- Middle lamp plate of a three-sided UV-C tower: long tubes end below it, short ones start above it.
- Datum: tower axis and the plate's underside; distances in mm.
- Column through the middle: six-sided, faces 76 out toward the three openings and 92 toward the three uprights.
- Tubes: three per opening, 100 out, 48 apart. Holders 32 across stand above (44 high) and below (20 high). Each has a 3 mm peg 10 inboard of its tube's axis, and an M3 screw 8 inboard and 8 aside, upper and lower ones to opposite sides.
- Uprights: inner faces 119 out, M5 screws from outside at 25.5 up, ±29 across.
- Openings: rims begin 123 out, 164 wide.
- Short tubes go in sideways from the openings, with the ends of their lower pins 40 up and 1.5 of room to lift.
- Load: 1 kg of lamps and holders; pushes on the uprights, 60 N.
- Strong 254 nm light for 9,000 hours.
- 300 a year.

Strong UV-C rules out paint and most plastics, so this is 3 mm aluminium 5052-H32, laser-cut, bent and anodised grey.

Six flanges turn up 40 mm. Three lie against the uprights, 119 mm out and 138 mm wide, and tie them together. The other three are flush with the rims at 123 mm and 124 mm wide, and cover most of the upper holders' height. They can't be higher: at 40 mm they are level with the ends of the short tubes' pins, which pass over them with the tube lifted into its 1.5 mm of room.

The uprights' screws come from outside, where no hand reaches the back. The flanges therefore have 6.4 mm holes for M5 self-clinching nuts, two to an upright.

The holders' M3 screws go into threads in the plate itself. Each tube place has two, one on either side, because the holders above and below face opposite ways and share a peg hole of 3.4 mm.

The column's hole follows its six sides with 0.5 mm of room at each face, so the plate slides down over it.

The model, in CadQuery:

```python
"""Band pan."""

import cadquery as cq

CLEAR = {3: 3.4, 4: 4.5, 5: 5.5, 6: 6.6, 8: 9}  # clearance holes by thread
CLINCH = {4: 5.4, 5: 6.4}  # holes for self-clinching nuts by thread
WEB = 119
LONG_LAMP = 895
LAMP_PLAY = 1.5
LAMP_OUT = 100
LAMP_PITCH = 48
HOLDER_H = 20
PEG_OUT = 10
HOLDER_SCREW = (-8, -8)
PAN_T = 3
BAND_OUT = 123
BAND_H = 40
BAND_W = 124
BAND_SIDE_W = 138
FOOT_Z = 566
LAMP_Z = FOOT_Z + PAN_T + HOLDER_H
BAND_Z = LAMP_Z + LONG_LAMP + LAMP_PLAY + HOLDER_H
ARM_SCREW_PITCH = 58
BAND_SCREW_Z = 1531
COLUMN_FACE = 76
COLUMN_CORNER = 92
UPRIGHTS = [-90 + 120 * k for k in range(3)]  # directions outward; the first is the front
OPENINGS = [90 + 120 * k for k in range(3)]  # directions outward; the first is the rear


def hexagon(face, corner):
    """A plate of the tower's plan: three sides toward the openings and three toward the uprights."""
    toward_uprights = cq.Workplane("XY").transformed(rotate=(0, 0, 90)).polygon(3, 4 * corner).extrude(PAN_T)
    return (
        cq.Workplane("XY")
        .transformed(rotate=(0, 0, -90))
        .polygon(3, 4 * face)
        .extrude(PAN_T)
        .intersect(toward_uprights)
    )


def flange(out, end, width):
    """A bent strip toward +x, with an inside radius of one thickness."""
    return (
        cq.Workplane("XZ")
        .moveTo(out - 3 * PAN_T, 0)
        .lineTo(out - 2 * PAN_T, 0)
        .tangentArcPoint((out, 2 * PAN_T), relative=False)
        .lineTo(out, end)
        .lineTo(out - PAN_T, end)
        .lineTo(out - PAN_T, 2 * PAN_T)
        .tangentArcPoint((out - 2 * PAN_T, PAN_T), relative=False)
        .lineTo(out - 3 * PAN_T, PAN_T)
        .close()
        .extrude(width / 2, both=True)
    )


def lamp_holes(points, diameter):
    """Drills through the plate at the given places from each lamp's axis."""
    places = [(LAMP_OUT + x, k * LAMP_PITCH + y) for k in (-1, 0, 1) for x, y in points]
    drills = cq.Workplane("XY").pushPoints(places).circle(diameter / 2).extrude(PAN_T)
    return [drills.rotate((0, 0, 0), (0, 0, 1), angle) for angle in OPENINGS]


def pan(face_out, face_lip, corner_lip, corner_width):
    """A lamp plate with a flange toward each opening and each upright, ending at those heights, and nine holes for the holders' pegs."""
    part = hexagon(face_out - 2 * PAN_T, WEB - 2 * PAN_T)
    for sides, out, end, width in ((OPENINGS, face_out, face_lip, BAND_W), (UPRIGHTS, WEB, corner_lip, corner_width)):
        for angle in sides:
            part = part.union(flange(out, end, width).rotate((0, 0, 0), (0, 0, 1), angle))
    for drills in lamp_holes([(-PEG_OUT, 0)], CLEAR[3]):
        part = part.cut(drills)
    return part


part = pan(BAND_OUT, BAND_H, BAND_H, BAND_SIDE_W)
part = part.cut(hexagon(COLUMN_FACE + 0.5, COLUMN_CORNER + 0.5).edges("|Z").fillet(4))

# two screws to each flange at the uprights
arm_screws = (
    cq.Workplane("YZ", origin=(WEB, 0, 0))
    .pushPoints([(way * ARM_SCREW_PITCH / 2, BAND_SCREW_Z - BAND_Z) for way in (-1, 1)])
    .circle(CLINCH[5] / 2)
    .extrude(-PAN_T)
)
for angle in UPRIGHTS:
    part = part.cut(arm_screws.rotate((0, 0, 0), (0, 0, 1), angle))

for drills in lamp_holes([HOLDER_SCREW, (HOLDER_SCREW[0], -HOLDER_SCREW[1])], 3):
    part = part.cut(drills)

result = part
```
